A switching transistor on a crowded circuit board needs cooling and support.

Datum: the board's top face, at the middle of the transistor's mounting face. x points towards the transistor, y across, z up; mm.

- Transistor: insulated TO-220 case, 10 wide. Its M3 x 8 screw sits at z = 17.3 and passes a 2.7 thick tab.
- Two knurled 1.5 mm solder pins hold the part to the board at x = -1.75, y = -5 and 5. They enter it by 4.
- Room between neighbours: x from -12 to 5, y from -9 to 9, z up to 30.
- Heat: 0.5 W continuous, in still air at 50 °C. The part stays below 85 °C.
- Vibration from a chiller.
- 2,000 a year.

With 35 K allowed for 0.5 W, still air at about 8 W/m²K calls for some 18 cm². A plain plate in this room has too little surface, so I use a finned profile in 6063-T6, extruded, sawn to 25 mm and black anodised.

Five fins, 1.5 mm thick and 3.5 mm deep, stand behind a 3.5 mm web 16 mm wide. Two 4.5 mm cheeks reach forward beside the transistor, 13 mm apart for its 10 mm case. The surface is about 23 cm², giving a rise of about 27 K and 77 °C, to be confirmed by test.

The web gives the M3 screw seven full threads, and leaves 1 mm of metal either side of the pin holes. These are 1.4 mm across for a press fit on the 1.5 mm pins and 4.5 mm deep. The fins run upright, so warm air rises between them. Edges are rounded to 0.4 mm for the die.

CAD program (OpenSCAD, mm):

```openscad
// Heat sink.

$fn = 96;

SINK_W = 16;
SINK_H = 25;
SINK_WEB = 3.5;
SINK_FIN = 3.5;
SINK_CHEEK = 4.5;
FIN_T = 1.5;
FINS = 5;
TO_HOLE_Z = 17.3;
SINK_PINS = [for (y = [-5, 5]) [-SINK_WEB / 2, y]];  // solder pins
SINK_PIN_DEPTH = 4.5;
SINK_PIN_HOLE = 1.4;
FILLET = 0.4;
eps = 0.01;

module outline() {
    translate([-SINK_WEB, -SINK_W / 2])
        square([SINK_WEB, SINK_W]);
    for (i = [0 : FINS - 1])
        translate([-SINK_WEB - SINK_FIN, -SINK_W / 2 + i * (SINK_W - FIN_T) / (FINS - 1)])
            square([SINK_WEB + SINK_FIN, FIN_T]);
    for (y = [-SINK_W / 2, SINK_W / 2 - FIN_T])
        translate([-SINK_WEB, y])
            square([SINK_WEB + SINK_CHEEK, FIN_T]);
}

// rounds the inner and the outer corners
module section() {
    offset(r = FILLET)
        offset(r = -2 * FILLET)
            offset(delta = FILLET)
                outline();
}

module sink() {
    difference() {
        linear_extrude(SINK_H)
            section();
        translate([0, 0, TO_HOLE_Z])
            rotate([90, 0, 90])
                cylinder(r = 1.5, h = 2 * (SINK_WEB + SINK_FIN + eps), center = true);  // M3
        for (p = SINK_PINS)
            translate([p[0], p[1], -eps])
                cylinder(d = SINK_PIN_HOLE, h = SINK_PIN_DEPTH + eps);
    }
}

sink();
```
